Each fall-arrest hook has two pivots, for a gate and for a lock lever, and both use this part: 100,000 a year. It joins a folded steel channel to the hook's plate so that the channel turns freely.

- Channel: 21 mm wide outside, walls 1.5 mm thick. One wall has a 6 mm hole, the other a 5 mm hole.
- The plate is centred between the walls, 3.5 mm thick, with a 6 mm hole that loses 0.02 mm to plating.
- Worst load: 1.93 kN across the pivot, half from each wall, without yielding.
- It goes in from the side of the 6 mm hole and is fastened from the other. Fastening must not pinch the channel.
- Heads may stand out 3 mm at most, since a gloved hand slides over them.
- Rain and grit; the pivot is oiled once.

Bending decides the shank. Each wall brings 966 N, and its middle stands 8 mm from the plate, so the moment is 7,730 N mm. A 5.88 mm shank (20 mm³) sees 387 MPa and has 0.1 mm of play in the plated hole.

The steel must bear that and still let its tail be spread cold. Lightly drawn 304 wire with 450 MPa proof stress does both, and needs no plating that would wear. The margin is only 16%, so a load test belongs with the first samples.

The shank ends in a shoulder at the inside of the far wall, and a 4.9 mm neck goes on through the 5 mm hole. Orbital riveting spreads the tail to a 7.5 mm dome and clamps that wall alone against the shoulder. The near wall keeps 0.2 mm of play under the 8.5 mm head. The domes are 2 and 1.8 mm high.

The part in FreeCAD (millimetres):

```python
"""Rivet. end: the tail beyond the far wall, if it is not yet set."""

import FreeCAD as App
import Part
from FreeCAD import Vector

SHEET = 1.5
CHANNEL = 21
PIVOT_HOLE, NECK_HOLE = 6, 5
RIVET_HEAD, RIVET_HEAD_H = 8.5, 2
SHANK, NECK, SET_HEAD, SET_HEAD_H, RIVET_PLAY = PIVOT_HOLE - 0.12, NECK_HOLE - 0.1, 7.5, 1.8, 0.2  # the hole's plating leaves 0.1 of play at the pivot
RIVET_TOP, RIVET_SHOULDER, RIVET_FOOT = CHANNEL / 2 + RIVET_PLAY, SHEET - CHANNEL / 2, -CHANNEL / 2


def dome(diameter, height):
    """A cap of a sphere, on z = 0."""
    radius = (diameter**2 / 4 + height**2) / (2 * height)
    upper = Part.makeBox(2 * diameter, 2 * diameter, 2 * height, Vector(-diameter, -diameter, 0))
    return Part.makeSphere(radius, Vector(0, 0, height - radius)).common(upper)


end = None

part = dome(RIVET_HEAD, RIVET_HEAD_H).translated(Vector(0, 0, RIVET_TOP))
for diameter, bottom in ((SHANK, RIVET_SHOULDER), (NECK, RIVET_FOOT)):
    part = part.fuse(Part.makeCylinder(diameter / 2, RIVET_TOP - bottom, Vector(0, 0, bottom)))
tail = end or dome(SET_HEAD, SET_HEAD_H)
part = part.fuse(tail.rotated(Vector(0, 0, 0), Vector(1, 0, 0), 180).translated(Vector(0, 0, RIVET_FOOT)))

result = part.removeSplitter()
Part.show(result)
```
